A warehouse robot needs a base, 1,000 a year, that joins its welded chassis, lets its wheels through and carries 940 N midway between supports 430 mm apart. From its centre, with x lengthwise and mirrored both ways unless noted, 6 mm uprights arrive with 20 mm tabs: along x at (70, 117) and (70, 75), across at (251, 0), and one single tab along x at (+149, +191). M8 screws pass up at (66, 164) and M4 screws are held at (200, 168), (102, 226) and (35, 60); castors whose top plates measure 81 mm over the corners go up through it at (196, 108); each drive wheel needs 157 mm of length from y = 205 outward, its brake and bracket 87 mm from y = 145 to 191, with spanner room inside that; air needs a 36 mm vent at (219, 0), and the covers leave 534 × 478 mm with ends of 255 mm radius about x = ±28.

One flat plate can locate every upright, so I laser-cut it from 8 mm S235 and let tabs in slots set the chassis up for welding. The slots are 0.2 mm larger than the tabs.

The wheel openings leave only 248 mm of width at the middle. There, 940 N × 430 mm ÷ 4 over a section modulus of 2,645 mm³ gives 38 MPa, and the plate alone sags about 0.7 mm. At 6 mm it would sag 1.7 mm. The 8 mm also gives the M4 screws two diameters of thread.

Each wheel opening is stepped: 96 mm long from y = 124, for brake, bracket and spanner, then 172 mm long from y = 198 for the tyre. The castor holes are 86 mm, so that the top plates pass, and leave 9 mm to the plate's edge. The outline is 528 × 472 mm. Cut edges are broken by 0.4 mm, because hands reach in here.

The part in build123d (millimetres):

```python
"""Floor plate. The origin is the base's centre in plan, on the ground, 43 below the plate's underside."""

import math
from build123d import *

ARC_X, ARC_R = 28, 270
HALF_W, HALF_L = 254, 282
END_LOW_SCREW = (200, 168)
SIDE_LOW_SCREW = (102, 226)
FLOOR_Z, FLOOR_T, FLOOR_INSET = 43, 8, 18
FLOOR_TOP = FLOOR_Z + FLOOR_T
HEAVY_T = 6
BAY_Y = 114
WALL_Y = BAY_Y + HEAVY_T
WHEEL_BAYS = [(48, WALL_Y + 4), (86, 198)]  # half length and inner edge of the floor's openings for brake and tyre; a spanner reaches the axle nut through the first
TENON, TENON_PLAY = 20, 0.2  # tabs and slots locate the plates for welding
FLOOR_TENON_X = 70
CASTOR_AT, CASTOR_WELL = (196, 108), 86  # as far out as they swivel inside the skirt
CASTOR_SHELF_X = 254
RAIL_Y = 75
ISOLATOR_AT = (149, 188, 111)
VENT = 36
UNDERLIGHT_Y, UNDERLIGHT_HOLES = 60, 35
CHARGE_FOOT_SCREW = (219, 28)
SLIDE_AT = (66, 164)
SIDES = (-1, 1)
CUT, KEEP = Mode.SUBTRACT, Mode.INTERSECT
CLEAR = {3: 3.4, 4: 4.5, 5: 5.5, 6: 6.6, 8: 9}  # ISO 273, medium
EDGE_BREAK = 0.4


def both(*places):
    """Places in plan, each with its mirror image across the robot's middle."""
    return [(x, side * y) for x, y in places for side in SIDES]


def corners(x, y):
    return both((-x, y), (x, y))


def span(size, middle=0):
    return middle - size / 2, middle + size / 2


def across(axis, at):
    """The sketch plane square to an axis; its coordinates are the other two, in the order x, y, z."""
    return {"x": Plane.YZ.offset(at), "y": Plane.XZ.offset(-at), "z": Plane.XY.offset(at)}[axis]


def shape(points, r=0):
    with BuildSketch(mode=Mode.PRIVATE) as sketch:
        with BuildLine():
            FilletPolyline(*points, radius=r, close=True) if r else Polyline(*points, close=True)
        make_face()
    return sketch.face()


def oblong(u, v, r=0):
    return shape([(u[0], v[0]), (u[1], v[0]), (u[1], v[1]), (u[0], v[1])], r)


def raised(axis, face, start, end, draft=0):
    """A face drawn out along an axis; with draft it narrows toward the end."""
    plane, way = across(axis, start), Vector(*(float(axis == a) for a in "xyz")) * (end - start)
    if not draft:
        return Solid.extrude(plane * face, way)
    rim = face.outer_wire().offset_2d(-abs(end - start) * math.tan(math.radians(draft)), kind=Kind.INTERSECTION)
    return Solid.make_loft([plane * face.outer_wire(), across(axis, end) * rim], ruled=True)


def slab(axis, face, start, end, mode=Mode.ADD, draft=0):
    add(raised(axis, face, start, end, draft), mode=mode)


def block(x, y, z, mode=Mode.ADD, r=0):
    slab("z", oblong(x, y, r), *z, mode)


def rods(axis, d, places, start, end, mode=Mode.ADD):
    add([raised(axis, Face(Wire.make_circle(d / 2, Plane((*p, 0)))), start, end) for p in places], mode=mode)


def holes(axis, d, places, start, end):
    rods(axis, d, places, start, end, CUT)


def plan(inset):
    with BuildSketch(mode=Mode.PRIVATE) as sketch:
        SlotCenterToCenter(2 * ARC_X, 2 * (ARC_R - inset))
        Rectangle(2 * (HALF_L - inset), 2 * (HALF_W - inset), mode=KEEP)
    return sketch.face()


FLOOR_TAPS = [*corners(*END_LOW_SCREW), *corners(*SIDE_LOW_SCREW), *corners(UNDERLIGHT_HOLES, UNDERLIGHT_Y)]
FOOT_X = CASTOR_SHELF_X - HEAVY_T / 2


def mortises(axis, size, places, start, end):
    add([raised(axis, oblong(span(size[0] + TENON_PLAY, u), span(size[1] + TENON_PLAY, v)), start, end) for u, v in places], mode=CUT)


def plate_faces(plate):
    """A flat plate's underside and top."""
    return plate.faces().sort_by(SortBy.AREA)[-2:].sort_by(Axis((0, 0, 0), (0, 1, 1)))


def openings(face):
    """A face's openings, other than screw holes."""
    return [wire for wire in face.inner_wires() if len(wire.edges()) > 1 or wire.length > 100]


def floor_blank():
    z = (FLOOR_Z, FLOOR_TOP)
    with BuildPart() as plate:
        slab("z", plan(FLOOR_INSET), *z)
        for half, edge in WHEEL_BAYS:
            for side in SIDES:
                block(span(2 * half), (side * edge, side * ARC_R), z, CUT, 6)
        holes("z", CASTOR_WELL, corners(*CASTOR_AT), *z)
        holes("z", VENT, [(x, 0) for x in span(2 * CHARGE_FOOT_SCREW[0])], *z)
        holes("z", CLEAR[8], corners(*SLIDE_AT), *z)
        holes("z", 4, FLOOR_TAPS, *z)
        mortises("z", (TENON, HEAVY_T), [*corners(FLOOR_TENON_X, BAY_Y + HEAVY_T / 2), *corners(FLOOR_TENON_X, RAIL_Y), (ISOLATOR_AT[0], ISOLATOR_AT[1] + HEAVY_T / 2)], *z)
        mortises("z", (HEAVY_T, TENON), [(x, 0) for x in span(2 * FOOT_X)], *z)
    return plate.part


blank = floor_blank()
size = EDGE_BREAK
underside = None

with BuildPart() as plate:
    add(blank)
    for k, outline in enumerate((underside or size, size)):
        chamfer(plate_faces(plate.part)[k].outer_wire().edges(), outline)
        if edges := [edge for wire in openings(plate_faces(plate.part)[k]) for edge in wire.edges()]:
            chamfer(edges, size)

result = plate.part
```
